A 1.7 kg battery pack, 78 mm long (x), 130 wide (y) and 72 high with 1.5 mm chamfers along its bottom edges, stands on the flat steel floor of a small indoor robot and needs a seat that stops it sliding sideways. A strap passes over the pack lengthwise; its two feet, each 56 mm wide, press down from x = 42.5 to 55 mm either side of the pack's centre, and M3 screws come up through the floor into them at x ±49.5, y ±20. The pack and strap must slide in from the rear together with this seat as one unit, between two M8 castor nuts whose corners come within 68.5 mm of the pack's centre line, and up to the mast's round base, 56 mm ahead of the pack's centre. The worst load is 17 N sideways, when the robot is laid on its side; 100 a year.

The seat has to hold the pack in y only, since the strap's legs hold it in x. One piece of 1.5 mm 5052-H32 sheet does this: laser-cut, with two lips bent up to 10 mm. The alloy takes the 1.5 mm inside radius without cracking, and no tool has to be made.

The lips stand 133 mm apart inside, which leaves 1.5 mm a side, so the pack's edges clear the bends. Outside they measure 136 mm, which passes the corners of the castor nuts with 0.5 mm a side. Laid on its side, the pack puts 17 N on a lip 72 mm long. Even at the lip's top that is about 6 MPa at the bend.

Two ears, 56 mm wide like the strap's feet, reach out to x ±55, at the front 1 mm short of the mast's base, with four 3.4 mm holes. The strap's feet clamp them to the floor, so the same four screws hold strap, pack and tray. The sheet is tumbled to take the burrs off the edges beside the pack's sleeve.

The model, in build123d:

```python
"""Battery tray."""

from build123d import *

SHEET_T = 1.5
SHEET_R = 1.5
BATTERY_L = 78
BATTERY_W = 130
BATTERY_H = 72
STRAP_W = 56
STRAP_FLANGE = 14
TRAY_W = 72
TRAY_LIP = 10
PAD_GAP = 2
STRAP_HOLES = [(x, y) for x in (-49.5, 49.5) for y in (-20, 20)]
CLEAR = {2: 2.4, 3: 3.4, 4: 4.5, 5: 5.5}
ORIGIN = [(0, 0)]
AHEAD = Plane.YZ  # sketch in y and z; its own z runs toward +x


def rod(d, z0, z1, at=ORIGIN, plane=Plane.XY, mode=Mode.ADD):
    with Locations(*[plane.location * Location((x, y, min(z0, z1))) for x, y in at]):
        Cylinder(d / 2, abs(z1 - z0), align=(Align.CENTER, Align.CENTER, Align.MIN), mode=mode)


def hole(d, z0, z1, at=ORIGIN, plane=Plane.XY):
    rod(d, z0, z1, at, plane, Mode.SUBTRACT)


def prism(sketch, z0, z1, plane=Plane.XY, mode=Mode.ADD):
    extrude(plane.offset(z0) * sketch, amount=z1 - z0, dir=plane.z_dir, mode=mode)


def rounded(w, h, r, x=0, y=0, turn=0):
    """A rectangle with round corners about (x, y), swung about the origin; a slot if r is half its lesser side."""
    with BuildSketch() as shape:
        with Locations(Rotation(0, 0, turn) * Location((x, y))):
            if r < min(w, h) / 2:
                RectangleRounded(w, h, r)
            else:
                SlotOverall(max(w, h), min(w, h), rotation=0 if w > h else 90)
    return shape.sketch


def bent(path, width, plane):
    """Sheet bent at right angles along a path of its mid-line."""
    with BuildPart() as sheet:
        with BuildSketch(plane) as section:
            with BuildLine() as line:
                FilletPolyline(*path, radius=SHEET_R + SHEET_T / 2)
            trace(line.edges(), SHEET_T)
        extrude(amount=width / 2, both=True)
    return sheet.part


def hat(inside, high, flange):
    """Mid-line of a hat section that stands on z = 0, by its inner width and height."""
    x, t = inside / 2 + SHEET_T / 2, SHEET_T / 2
    return [(-x - t - flange, t), (-x, t), (-x, high + t), (x, high + t), (x, t), (x + t + flange, t)]


STRAP_PATH = hat(BATTERY_L + 1, BATTERY_H + PAD_GAP, STRAP_FLANGE)
TRAY_PATH = [(side * (BATTERY_W / 2 + SHEET_R + SHEET_T / 2), z) for side, z in ((-1, TRAY_LIP), (-1, SHEET_T / 2), (1, SHEET_T / 2), (1, TRAY_LIP))]


def tray_ears():
    return rounded(2 * STRAP_PATH[-1][0], STRAP_W, 3)


with BuildPart() as tray:
    add(bent(TRAY_PATH, TRAY_W, AHEAD))
    prism(tray_ears(), 0, SHEET_T)
    hole(CLEAR[3], 0, SHEET_T, STRAP_HOLES)

result = tray.part
```
